- Holds two live charging strips in a robot's steel rear panel and insulates them: 29.2 V, 5 A.
- Datum: midway between the strips, on the panel's inner face; x and z as seen from outside.
- Panel: 2 mm thick, two round-ended openings of 91.6 x 17.6 mm at z = ±11.5 mm. M3 weld studs point inward at x = ±52, z = ±15 mm, with a flange 4.5 mm across and 1 mm high.
- Strips: 85 x 12 x 10 mm, round-ended, to stand 3 mm outside the panel. Each takes M3 screws from behind at x = ±28 mm, and a cable's ring terminal at x = 12 mm that must touch the metal.
- Room: a round flange, 84 mm across, at x = −80, z = 60.5 mm; sensors from z = −31 mm down; 121.6 mm of width, between the walls of a steel cover.
- Load: the robot pushes on the dock with up to 200 N.
- 300 a year.

The block must insulate, hold its shape and take a push of 200 N. I mill it from acetal plate, which needs no mould and absorbs little water.

The body is 116 x 48 x 10 mm behind the panel. Two raised rims, 91 x 17 mm, pass through the openings and end 1 mm outside, so at least 2.4 mm of plastic stands between brass and steel. Each pocket has 0.2 mm of play and a floor 5 mm below the panel's inner face, which brings a 10 mm strip 3 mm out. The remaining 5 mm of plastic takes the push and passes it to four studs, about 50 N each.

A window of 36 x 9 mm behind each strip lets the ring terminal sit directly on the brass, so soft plastic can't loosen the joint. The stud holes are sunk 1.2 mm for the weld flanges, so the block lies flat. Corners of 4 mm radius clear the round flange by about 2 mm.

The model, in CadQuery:

```python
"""Contact block. z = 0 lies against the inside of the rear panel, and z runs outward; y is the height, which the brief calls z."""

import cadquery as cq

REAR_T = 2  # thickness of the rear panel
CLEAR = {3: 3.4, 4: 4.5, 6: 6.6}  # clearance holes
WIDE_CLEAR = {3: 3.8, 4: 5, 6: 7}  # clearance holes that meet welded studs
STUD_SEAT, STUD_SEAT_DEPTH = 5.5, 1.2  # room for the flange of an M3 weld stud
CONTACT_PITCH = 23
BOSS, BOSS_PROUD = (91, 17), 1  # insulating rim of each charging strip
STRIP = (85, 12)
STRIP_T = 10
STRIP_PROUD = 3
STRIP_SCREWS = 56
BLOCK, BLOCK_T, BLOCK_R, BLOCK_STUDS = (116, 48), 10, 4, (104, 30)
STRIP_PLAY = 0.2
TERMINAL_WINDOW = (36, 9)
SIDES = (-1, 1)

STRIP_FLOOR = REAR_T + STRIP_PROUD - STRIP_T
STRIP_ROWS = [(0, s * CONTACT_PITCH / 2) for s in SIDES]

strips = (
    cq.Workplane("XY")
    .workplane(offset=STRIP_FLOOR)
    .pushPoints(STRIP_ROWS)
    .slot2D(STRIP[0] + STRIP_PLAY, STRIP[1] + STRIP_PLAY)
    .extrude(STRIP_T)
)

block = (
    cq.Workplane("XY")
    .rect(*BLOCK)
    .extrude(-BLOCK_T)
    .edges("|Z")
    .fillet(BLOCK_R)
    .pushPoints(STRIP_ROWS)
    .slot2D(*BOSS)
    .extrude(REAR_T + BOSS_PROUD)
    .cut(strips)
    .pushPoints(STRIP_ROWS)
    .slot2D(*TERMINAL_WINDOW)
    .cutBlind(-BLOCK_T)
    .rarray(STRIP_SCREWS, CONTACT_PITCH, 2, 2)
    .circle(CLEAR[3] / 2)
    .cutBlind(-BLOCK_T)
    .rarray(*BLOCK_STUDS, 2, 2)
    .circle(WIDE_CLEAR[3] / 2)
    .cutBlind(-BLOCK_T)
    .rarray(*BLOCK_STUDS, 2, 2)
    .circle(STUD_SEAT / 2)
    .cutBlind(-STUD_SEAT_DEPTH)
)

result = block
```
